Front trim of a 9.1 kg lawn robot that meets trees at 0.35 m/s, many times a day.

- Datum: ground z 0; x across; y rearward from the axle, so the nose is negative.
- Shell wall behind it: at z 30 half width 193.5, nose at y −417.5, bow radius 560, corners 72, leaning in 2°.
- Behind the trim's middle that wall is cut away, so that trim and socket can reach through: half width 58 at z 119, 73 from z 100 to 68, 90 at z 30.
- Side skirts, 3 mm thick and 30 to 76 high, meet it at y −342.
- 2.9 × 9.5 screws from inside at ±106/z 58 and ±128/z 44. The shell's 7.5 mm counterbores for them end at y −404.5 and −401.
- A charging socket is fixed behind it with 2.9 screws at ±40/z 77, on a seat at y −412. Its mouth must stay open: z 85 to 116, half width 55 at the top and 68 at z 97.
- A nose panel begins above z 129, half width 30.
- Inside the shell, casters and play need the space behind y −389.
- No screws visible. Sun, rain. 30,000 a year.

A knock carries 9.1 × 0.35² / 2 = 0.56 J, over and over. Unfilled PP bends and recovers where a stiffer plastic would crack, and its black colour hides scuffs. Plain PP turns brittle in the sun, so the grade must be UV-stabilised. It is moulded with 3 mm walls, but 2.3 mm round the socket's opening and 2.5 mm round the recess.

The outside follows the shell with a half width of 196.5 and its nose at y −424, so it stands 6.5 mm proud in front and touches first. Along the sides it is 3 mm proud, level with the skirts.

The socket's opening has a collar behind it that reaches back to the seat at y −412. Over it the top edge rises into two domed horns with a valley between them, below the nose panel. Under the opening, five ribs at 27 mm pitch stand in a stepped recess, with a bevelled pad at each side.

All six screws enter bosses from behind, and the pilot holes end inside the wall, so none shows. The bosses point straight back, the way the mould opens.

The part in CadQuery (millimetres):

```python
"""Bumper."""

import math
import cadquery as cq

WALL = 3  # bumper and chassis
TRIM = 2.5  # walls of the grille's recess
RIB_DRAFT = 0.6
SIDES = (-1, 1)
SMALL = (2.9, 2.3, 3.4, 6.5)
SMALL_SHORT = 9.5
HEM = 30  # lower edge of skirts and bumper
WALL_DRAFT = 2
SHELL_PLAN = (193.5, -417.5, 560, 72)  # at the hem: half width, nose, radius of the bow, radius of the corners
BELT = 75  # top edge of bumper and skirts, give or take 1
BUMPER_PLAN = (196.5, -424, 650, 76)
SEAM = -342  # between bumper and skirts
BUMPER_FACE, FACE_Y = [(31, 118), (41, 116), (53, 113), (73, BELT)], -421.5
BUMPER_ROOT, ROOT_Y = [(38, 123, 4), (46, 136, 4), (66, 133, 9), (92, BELT, 6)], -407
BUMPER_DOME, BUMPER_BLEND = 0.68, 2  # the share of the top's slope, from BUMPER_FACE back to BUMPER_ROOT, which lies in its front half; the radius of the top's edge
BUMPER_STEP = (125, 157, 0.8)  # the slanted step: x at the belt, x at the hem, two thirds of its depth
SLOT = [(0, 116), (55, 115), (68, 97), (61, 87), (0, 85)]  # x, z
GRILLE = (66, 85, 66)  # half width at the top and at the hem, height of the top
GRILLE_RIBS, GRILLE_PITCH, GRILLE_RIB = 5, 27, 4.2
GRILLE_STEPS, GRILLE_BACK = [(-412, 49), (-401, 36)], -392  # y of each back wall, z of its lower edge
CHEEK = [(63, 68, 4), (112, 67, 10), (133, 45, 5), (114, 34, 11), (79, 31, 2)]  # the raised pad beside the grille: x, z, rounding
CHEEK_HIGH, CHEEK_BEVEL = 3.5, 4.3
BUMPER_SCREWS, PILOT_SKIN, BUMPER_PAD = [(106, 58), (128, 44)], 2.7, 3  # x, z; what is left before the pilot hole, and under the head
SOCKET_SEAT = -412
SOCKET_SCREWS = [(40, 77)]


def both(places):
    """Each place on the right and on the left."""
    return [(side * p[0], *p[1:]) for p in places for side in SIDES]


def mirrored(half):
    """A closed outline from its half at x >= 0."""
    return [*half, *[(-x, *rest) for x, *rest in half[::-1] if x]]


def lean(height, angle):
    return abs(height) * math.tan(math.radians(angle))


def grown(points, grow):
    """The corners of a convex outline after its sides have moved out."""
    points = [cq.Vector(*p) for p in points]
    corners = []
    for k, at in enumerate(points):
        u = (at - points[k - 1]).normalized()
        v = (points[(k + 1) % len(points)] - at).normalized()
        corners.append(at + (u - v) * (grow / u.cross(v).Length))
    return corners


def rounded(points, pattern):
    """A wire through the points, rounded off in the proportions of the pattern, whose corners are x, z and how far the rounding reaches along each side."""

    def toward(k, n):
        return points[k] + (points[n] - points[k]) * (pattern[k][2] / math.dist(pattern[k][:2], pattern[n][:2]))

    edges = []
    for k, at in enumerate(points):
        before, after = k - 1, (k + 1) % len(points)
        if pattern[k][2]:
            edges.append(cq.Edge.makeBezier([toward(k, before), at, toward(k, after)]))
        edges.append(cq.Edge.makeLine(toward(k, after), toward(after, k)))
    return cq.Wire.assembleEdges(edges)


def stud(x, z, y, d):
    """A round boss from the nose back to y, d across at its end."""
    depth = y + 425
    return cq.Workplane(
        obj=cq.Solid.makeCone(d / 2 + lean(depth, RIB_DRAFT), d / 2, depth, cq.Vector(x, -425, z), cq.Vector(0, 1, 0))
    )


def plan(sizes, inset=0):
    half, nose, bow, corner = sizes
    return (
        cq.Sketch()
        .rect(2 * (half - inset), 1000)
        .push([(0, nose + bow)])
        .circle(bow - inset, mode="i")
        .reset()
        .vertices("<Y")
        .fillet(corner - inset)
    )


def bow_y(sizes, x, z, inset=0):
    """Where the nose's wall stands at x, z."""
    half, nose, bow, corner = sizes
    inset += lean(z - HEM, WALL_DRAFT)
    centre = nose + bow - math.sqrt((bow - corner) ** 2 - (half - corner) ** 2)
    if abs(x) / (bow - inset) < (half - corner) / (bow - corner):
        return nose + bow - math.sqrt((bow - inset) ** 2 - x * x)
    return centre - math.sqrt((corner - inset) ** 2 - (abs(x) - half + corner) ** 2)


def walls(sizes, inset=0, foot=HEM, top=140):
    sketch = plan(sizes, inset - (HEM - foot) * math.tan(math.radians(WALL_DRAFT)))
    return cq.Workplane("XY", origin=(0, 0, foot)).placeSketch(sketch).extrude(top - foot, taper=WALL_DRAFT)


def pad_y(x, z):
    """The face that a bumper screw's head bears on."""
    return bow_y(BUMPER_PLAN, x, z) + PILOT_SKIN + 0.6 + SMALL_SHORT


def bumper_profile(inset=0):
    """What lies under the bumper's top: the ledge along the belt, the domed horns and the valley between them."""
    sections, ends = [], [(215, BELT, 0), (215, 10, 0)]
    face, root = mirrored(BUMPER_FACE + ends), mirrored(BUMPER_ROOT + ends)
    for y, share in (
        (BUMPER_PLAN[1] - 4, 0),
        (FACE_Y, 0),
        ((FACE_Y + ROOT_Y) / 2, BUMPER_DOME),
        (ROOT_Y, 1),
        (SEAM + 2 * inset, 1),
    ):
        up = lean(y - BUMPER_PLAN[1] + 4, 1) - 0.5 - inset
        points = []
        for a, b in zip(face, root):
            p = cq.Vector(a[0], y, a[1] + up) * (1 - share) + cq.Vector(b[0], y, b[1] + up) * share
            points.append(p + cq.Vector(math.copysign(inset, p.x) * (0.4 if abs(p.x) < 50 else -0.8), 0, 0))
        sections.append(rounded(points, root))
    dome = cq.Solid.makeLoft(sections[1:4])
    front = cq.Solid.makeLoft(sections[:2], True)
    back = cq.Solid.makeLoft(sections[3:], True)
    return cq.Workplane(obj=dome.fuse(front, back).clean())


def grille_recess(grow=0):
    """The stepped recess in which the ribs stand."""
    half, foot, high = GRILLE
    flare = (foot - half) / (high - HEM)
    tops = [high] + [z for _, z in GRILLE_STEPS]
    backs = [y + grow for y, _ in GRILLE_STEPS] + [GRILLE_BACK if grow else GRILLE_BACK + 1]
    recess = cq.Workplane("XY")
    for k, (z, y) in enumerate(zip(tops, backs)):
        wider = grow * 1.1 - k * 0.6
        points = mirrored([(half + flare * (high - z) + wider, z + grow), (foot + flare * 10 + wider, HEM - 10)])
        recess = recess.union(
            cq.Workplane("XZ", origin=(0, -426, 0)).polyline(points).close().extrude(-426 - y, taper=1)
        )
    return recess


def slot(back, draft, grow=0):
    """The slot above the grille, from the nose back to y = back."""
    outline = cq.Wire.makePolygon(grown(mirrored(SLOT), grow), close=True)
    sketch = cq.Sketch().face(outline).vertices().fillet(4 + grow)
    return cq.Workplane("XZ", origin=(0, -425, 0)).placeSketch(sketch).extrude(-425 - back, taper=draft)


def grille_rib(x):
    front, high = bow_y(BUMPER_PLAN, x, GRILLE[2]) + 0.8, GRILLE[2] + 1
    (y1, z1), (y2, z2) = [(y + 1, z + 1) for y, z in GRILLE_STEPS]
    root = GRILLE_BACK + 1
    height = root - BUMPER_PLAN[1]
    blade = (
        cq.Workplane("XZ", origin=(x, root, 50))
        .rect(GRILLE_RIB + 2 * lean(height, RIB_DRAFT), 100)
        .extrude(height, taper=RIB_DRAFT)
    )
    return (
        cq.Workplane("YZ", origin=(x, 0, 0))
        .polyline([(front, high), (front, HEM + 0.5), (GRILLE_BACK, HEM), (GRILLE_BACK, z2), (y2, z2), (y2, z1), (y1, z1), (y1, high)])
        .close()
        .extrude(GRILLE_RIB, both=True)
        .edges("|X")
        .edges("<Y")
        .edges("<Z")
        .fillet(15)
        .intersect(blade)
    )


def cheek():
    """The right cheek's bevelled pad, on the plane that meets the bumper's face at three of its corners."""
    a, b, c = [cq.Vector(x, bow_y(BUMPER_PLAN, x, z) - 0.4, z) for x, z, _ in CHEEK[:3]]
    normal = (b - a).cross(c - a)

    def base(x, z):
        return a.y - (normal.x * (x - a.x) + normal.z * (z - a.z)) / normal.y

    sections = []
    for out in (-0.8, CHEEK_HIGH + 2.4):
        corners = grown([(x, z) for x, z, _ in CHEEK], -out * CHEEK_BEVEL / CHEEK_HIGH)
        sections.append(rounded([cq.Vector(p.x, base(p.x, p.y) - out, p.y) for p in corners], CHEEK))
    return cq.Workplane(obj=cq.Solid.makeLoft(sections, True))


def on_top_edge(edge):
    """Whether the edge runs along the top of the bumper's outer face."""
    if min(v.Z for v in edge.Vertices()) <= BELT - 2:
        return False
    middle = edge.positionAt(0.5)
    return abs(middle.y - bow_y(BUMPER_PLAN, middle.x, middle.z)) < 0.1


corners = (
    cq.Workplane("XZ", origin=(0, -430, 0))
    .polyline([(BUMPER_STEP[0], BELT + 1), (BUMPER_STEP[1], HEM - 1), (230, HEM - 1), (230, BELT + 1)])
    .close()
    .extrude(-430 - (SEAM + 4))
    .mirror("YZ", union=True)
    .cut(walls((BUMPER_PLAN[0] + 0.05, BUMPER_PLAN[1] + BUMPER_STEP[2] * 1.5, *BUMPER_PLAN[2:]), 0, HEM - 5))
)

cheeks = (
    cheek()
    .mirror("YZ", union=True)
    .intersect(walls(BUMPER_PLAN, -CHEEK_HIGH, HEM + 0.3))
    .cut(walls(BUMPER_PLAN, 1, HEM - 5))
)

room = walls(BUMPER_PLAN, WALL - 0.1, HEM - 5).intersect(bumper_profile(WALL))

backing = grille_recess(TRIM)
for x, z in both(BUMPER_SCREWS):
    backing = backing.union(stud(x, z, pad_y(x, z) - BUMPER_PAD, SMALL[3] - 0.2))
for x, z in both(SOCKET_SCREWS):
    backing = backing.union(stud(x, z, SOCKET_SEAT, SMALL[3]))
backing = backing.union(slot(SOCKET_SEAT, RIB_DRAFT, 2.3))

bumper = (
    walls(BUMPER_PLAN)
    .intersect(bumper_profile())
    .edges()
    .filter(on_top_edge)
    .fillet(BUMPER_BLEND)
    .cut(room)
    .cut(walls(SHELL_PLAN, -0.2, HEM - 5))
    .cut(corners)
    .union(cheeks)
    .cut(cheeks.translate((0, WALL, 0)).cut(backing))
    .union(backing.intersect(walls(BUMPER_PLAN, WALL - 1)))
    .cut(grille_recess())
)
for k in range(GRILLE_RIBS):
    bumper = bumper.union(grille_rib((k - GRILLE_RIBS // 2) * GRILLE_PITCH))
bumper = bumper.cut(slot(-405, 1))

pilots = zip(BUMPER_SCREWS + SOCKET_SCREWS, (PILOT_SKIN - CHEEK_HIGH, PILOT_SKIN, 1.5))  # the first reaches into the cheek's pad
for place, skin in pilots:
    bumper = bumper.cut(
        cq.Workplane("XZ", origin=(0, -380, 0))
        .pushPoints(both([place]))
        .circle(SMALL[1] / 2)
        .extrude(-380 - (bow_y(BUMPER_PLAN, *place) + skin))
    )

result = bumper
```
